Please design the contact that a robotic mower offers to its charging dock. Two go on the plastic right flank, one above the other with 36 mm between centres, as plus and minus. That makes 600 a year.

A sprung dock contact wipes along the strip as the mower drives in, and then passes 5 A at 29.2 V. It needs a straight landing at least 100 mm long, at least 10 mm proud of the flank. Leave at least 15 mm of air between the two strips.

The flank has two 9 mm holes per strip, 204 mm apart. Between them it bulges 5.6 mm above the straight line that joins them, and at each hole its surface leans 6.3° away from that line. A bumper below stands out 20 mm from the flank; stay inside it. Rain, fertiliser and wet grass reach the strip every day.

A bare contact in wet grass has to stay clean without plating that would wear through, so I use 304 stainless, 1.9 mm thick. It conducts poorly, but this hardly matters: from the landing's far end to a stud is about 3.5 mΩ, which at 5 A wastes 0.09 W.

The strip is laser-cut and folded to a low bridge. Its landing is flat for 127 mm. The contact face is 18.9 mm above the line between the holes, so it stands 13 mm proud of the bulge and stays inside the bumper. Water runs off through the gap behind.

Both feet are bent to the flank's own 6.3°, so they lie flat on the plastic. Each has a 5 mm hole for a pressed-in M5 stud, which leaves the outside free of screw heads and takes the cable inside.

A width of 18 mm leaves 18 mm of air between the poles. The ends' corners are rounded to 4 mm.

The model, in build123d:

```python
"""Charging strip."""

import math
from functools import cache
from build123d import *

RIM_Z = 80
WIDEST_X, HALF_L, HALF_W = 50, 678, 488
LEAN, BOW = 0.072, 0.0004
STRIP_X, STRIP_ZS, STRIP_W, STRIP_RISE = 36, (156, 192), 18, 17
STRIP_END, STRIP_STUD, STRIP_HEEL, STRIP_TOP = 112, 102, 88, 64
THIN, THICK, HEAVY, PLATE = 1.9, 3.04, 4.76, 6.35
BEND_R = {THIN: 2, THICK: 4, HEAVY: 6, PLATE: 10}


def folded(points, thickness):
    """The section of a folded sheet: one face runs through the points, the metal lies to their left."""
    path = [Vector(p) for p in points]
    lefts = [Vector(a.Y - b.Y, b.X - a.X).normalized() for a, b in zip(path, path[1:])]
    mitres = [lefts[0], *((a + b) / (1 + a.dot(b)) for a, b in zip(lefts, lefts[1:])), lefts[-1]]
    other = [p + m * thickness for p, m in zip(path, mitres)]
    face = Face(Wire.make_polygon(path + other[::-1]))
    for k in range(1, len(path) - 1):
        outer, inner = (path[k], other[k]) if lefts[k - 1].cross(lefts[k]).Z > 0 else (other[k], path[k])
        for corner, radius in ((inner, BEND_R[thickness]), (outer, BEND_R[thickness] + thickness)):
            face = face.fillet_2d(radius, [face.vertices().sort_by_distance(corner)[0]])
    return face


@cache
def normal(surface, t, y):
    here = surface(t, y)
    return (surface(t + 1e-4, y) - here).cross(surface(t, y + 0.01) - here).normalized()


def flank_axes(z, out=0.0):
    """The half axes of the flank's ellipse at a height."""
    high = z - RIM_Z
    inset = LEAN * high + BOW * high**2 - out * math.hypot(1, LEAN + 2 * BOW * high)
    return HALF_L - inset, HALF_W - inset


def flank_point(x, z):
    """The right flank's outer face."""
    long, wide = flank_axes(z)
    return Vector(x, -wide * math.sqrt(1 - ((x - WIDEST_X) / long) ** 2), z)


STRIP_TILT = math.degrees(math.asin((normal(flank_point, STRIP_X + STRIP_STUD, STRIP_ZS[0]) - normal(flank_point, STRIP_X - STRIP_STUD, STRIP_ZS[0])).length / 2))
STRIP_FEET = [Pos(side * STRIP_STUD, 0, 0) * Rot(0, side * STRIP_TILT, 0) for side in (-1, 1)]

slope = math.tan(math.radians(STRIP_TILT))
half = [(STRIP_TOP, STRIP_RISE), (STRIP_HEEL, (STRIP_STUD - STRIP_HEEL) * slope), (STRIP_END, (STRIP_STUD - STRIP_END) * slope)]
with BuildPart() as strip:
    extrude(Plane.XZ * folded([(-x, z) for x, z in half[::-1]] + half, THIN), amount=STRIP_W / 2, both=True)
    fillet([edge for edge in strip.edges() if abs(edge.center().X) > STRIP_END - 1 and edge.length < THIN + 0.1], 4)
    with Locations(*STRIP_FEET):
        Hole(5 / 2, 2 * THIN)  # for M5 self-clinching studs

result = strip.part
```
